Nitrogen reaches a satellite's propellant tank through this line, from a fill valve on the rear wall. One is needed a year.

The origin is on the tank's vertical axis, level with the port's socket; y points to the rear wall and z up.

- Tank port: titanium, 14 mm in diameter, with a 4.1 mm side socket facing +y.
- Fill valve: titanium, with a 4.1 mm socket, 5 mm deep, its mouth at y = 175, z = -65, facing the tank.
- Tank dome: radius 150 mm, centred at z = -157.
- A panel lies overhead at z = 7. Two heat pipes hang from it down to z = 1, at 20 to 44 mm either side of x = 0.
- Pressure up to 22 bar; no leak allowed over the craft's life.

Both sockets lie in the plane x = 0, so the pipe stays in that plane and needs only two bends. It runs level between the heat pipes, 5 mm below the panel, drops at y = 150, and turns into the valve at z = -65. The lower bend stays about 28 mm clear of the dome. The two bends also let it flex a little when wall and tank move apart.

The sockets call for 4 mm tube. With a 1 mm wall, 22 bar causes only about 4 MPa, so the wall is there for bending and welding. Grade 2 titanium welds to both fittings, which avoids seals.

The bends have a 10 mm centreline radius, 2.5 times the diameter. The ends reach 3 mm into the port and 5 mm into the valve.

The part in OpenSCAD (millimetres):

```openscad
// Gas pipe. The brief's origin is at z = 665 here; x and y are the same.

$fn = 96;

TANK_R = 150;
TANK_Z = 505;
GIRTH_T = 3;
GAS_PORT_TAP = 7;
SERVICE_Z = 600;
PIPE_D = 4;
PIPE_WALL = 1;
PIPE_BEND = 10;
GAS_PIPE_Z = TANK_Z + GIRTH_T + TANK_R + GAS_PORT_TAP;
GAS_START_Y = 4;
GAS_END_Y = 180;
outer = PIPE_D;
inner = PIPE_D - 2 * PIPE_WALL;
eps = 0.01;

// Straight length along y
module run_y(d, y0, y1, z)
    translate([0, y0, z])
        rotate([-90, 0, 0])
            cylinder(d = d, h = y1 - y0);

// Quarter bend in the YZ plane, starting at angle a from +y
module bend(d, y, z, a)
    translate([0, y, z])
        rotate([90, 0, 90])
            rotate([0, 0, a])
                rotate_extrude(angle = 90)
                    translate([PIPE_BEND, 0])
                        circle(d = d);

// Solid rod along the gas path, longer by extra at both ends
module gas_path(d, extra = 0) {
    run_y(d, GAS_START_Y - extra, TANK_R - PIPE_BEND + eps, GAS_PIPE_Z);
    bend(d, TANK_R - PIPE_BEND, GAS_PIPE_Z - PIPE_BEND, 0);
    translate([0, TANK_R, SERVICE_Z + PIPE_BEND - eps])
        cylinder(d = d, h = GAS_PIPE_Z - SERVICE_Z - 2 * PIPE_BEND + 2 * eps);
    bend(d, TANK_R + PIPE_BEND, SERVICE_Z + PIPE_BEND, 180);
    run_y(d, TANK_R + PIPE_BEND - eps, GAS_END_Y + extra, SERVICE_Z);
}

difference() {
    gas_path(outer);
    gas_path(inner, extra = 1);
}
```
